Close the open rear of a robot's elbow housing, 400 a year. Datum is the elbow axis. The housing's rear face lies 55 mm behind it and is 112 mm wide, from 62 below to 100 above, with 17 mm corners. A foam gasket on that face wants a gap of 1 mm. Six M3 threads wait at 46 mm either side, 89.5 up; 50.5 either side, 25 up; and 46 either side, 51 down.

Cables, plugs and hose couplers bulge out to 97 mm behind the axis, mostly between 40 and 80 mm up. The elbow swings between two cheeks 116 mm apart, past a wall 132 mm from the axis.

Fitters take the cap off for every cable job, with a straight hex key from behind. It meets knocks, dust and damp cloths, and it is in plain view, in the robot's ivory.

The plugs want depth and the fork's wall limits it. I round the back with a 45 mm radius centred 66 behind the axis and 52 up. The farthest point is then 129 mm from the axis, 3 short of the wall, and the most room lies where the plugs are.

The cap is an ABS moulding, coloured through so that scratches don't show, with a 2.5 mm skin. Its flanks start 55.7 mm from the middle and draw in by 6°, which frees it from the mould and from the cheeks. Its 17 mm edges carry on the housing's corners.

The six screws sit in scallops open to the rear and side, so a straight key reaches them. Each bears on a 3 mm ear with a 3.7 mm hole. Under each ear a 6 mm foot stands 1 mm below the rim. The feet land on the casting and set the gasket's gap, so long as each screw is turned to 0.2 N m and no more. That pulls it with about 330 N, which is 26 MPa under its head and 19 on its foot, and ABS yields near 40. Twice the torque would crush the ear.

The part in CadQuery (millimetres):

```python
"""Elbow cap."""

import math
import cadquery as cq

SIDES = (-1, 1)
DRAFT = math.tan(math.radians(1.2))  # the scallops widen toward the rear by 0.6 of this

SKIN = 2.5
EAR = 3
EAR_HOLE = 3.7
NOTCH_R = 3.4
GASKET_SET = 1
EAR_FOOT = 6
ELBOW_HALF = 56
ELBOW_EDGE = 17
ELBOW_SEAM = 55
CAP = [(10, -41.5, 20), (77, -38.5, 20), (66, 52, 45), (10, 80, 20)]
CAP_TAPER = math.tan(math.radians(6))
CAP_SPOTS = [(s * y, z) for s in SIDES for y, z in ((46, 89.5), (50.5, 25), (46, -51))]


def outline(work, discs, inset=0.0):
    """The closed line of tangent arcs round the discs, moved in by inset."""
    normals = [
        math.atan2(yb - ya, xb - xa) - math.acos((ra - rb) / math.hypot(xb - xa, yb - ya))
        for (xa, ya, ra), (xb, yb, rb) in zip(discs, discs[1:] + discs[:1])
    ]
    for k, (x, y, r) in enumerate(discs):
        first = normals[k - 1]
        turn = (normals[k] - first) % (2 * math.pi)
        start, middle, end = [
            (x + (r - inset) * math.cos(a), y + (r - inset) * math.sin(a))
            for a in (first, first + turn / 2, first + turn)
        ]
        work = work.lineTo(*start) if k else work.moveTo(*start)
        work = work.threePointArc(middle, end)
    return work.close()


def tapered(discs, *levels):
    """A solid through the outline at each (z, inset)."""
    wires = [outline(cq.Workplane("XY", origin=(0, 0, z)), discs, inset).val() for z, inset in levels]
    return cq.Solid.makeLoft(wires, True)


def notches(spots, wall, height):
    """The scallops in which a cover's rim screws sit; with wall, the plastic round them."""
    floor = -2 if wall else EAR
    solids = []
    for x, y in spots:
        n = cq.Vector(math.copysign(1, x), 0 if abs(x) > 50 else math.copysign(1, y)).normalized()
        discs = [(x, y, NOTCH_R), (x + 12 * n.x, y + 12 * n.y, NOTCH_R + 2)]
        solids.append(tapered(discs, (floor, -wall), (height, -wall - 0.6 * DRAFT * (height - floor))))
    return solids


def elbow_cap_body(wall=0.0):
    """The rim lies on z = 0, 56 mm behind the elbow axis; x runs across, y up and z to the rear."""
    seam, half = ELBOW_SEAM + GASKET_SET, ELBOW_HALF - 0.3 - wall
    side = cq.Workplane(cq.Plane(origin=(70, 0, -seam), xDir=(0, 0, 1), normal=(-1, 0, 0)))
    flanks = (
        cq.Workplane("XZ", origin=(0, -80, 0))
        .polyline([
            (s * (half - (x - seam) * CAP_TAPER), x - seam)
            for x, s in ((-20, -1), (130, -1), (130, 1), (-20, 1))
        ])
        .close()
        .extrude(-200)
    )
    body = (
        outline(side, CAP, wall)
        .extrude(140)
        .intersect(flanks)
        .edges()
        .filter(lambda edge: abs(edge.Center().x) > 30)
        .fillet(ELBOW_EDGE - wall)
        .intersect(cq.Workplane("XY").box(200, 300, 100, centered=(True, True, False)))
    )
    for notch in notches(CAP_SPOTS, wall, 58):
        body = body.cut(notch)
    if not wall:
        ears = cq.Workplane("XY", origin=(0, 0, -GASKET_SET)).pushPoints(CAP_SPOTS)
        body = body.union(ears.circle(EAR_FOOT / 2).extrude(GASKET_SET + 1))
        body = body.cut(ears.circle(EAR_HOLE / 2).extrude(GASKET_SET + EAR + 1, combine=False))
    return body


result = elbow_cap_body().cut(elbow_cap_body(SKIN))
```
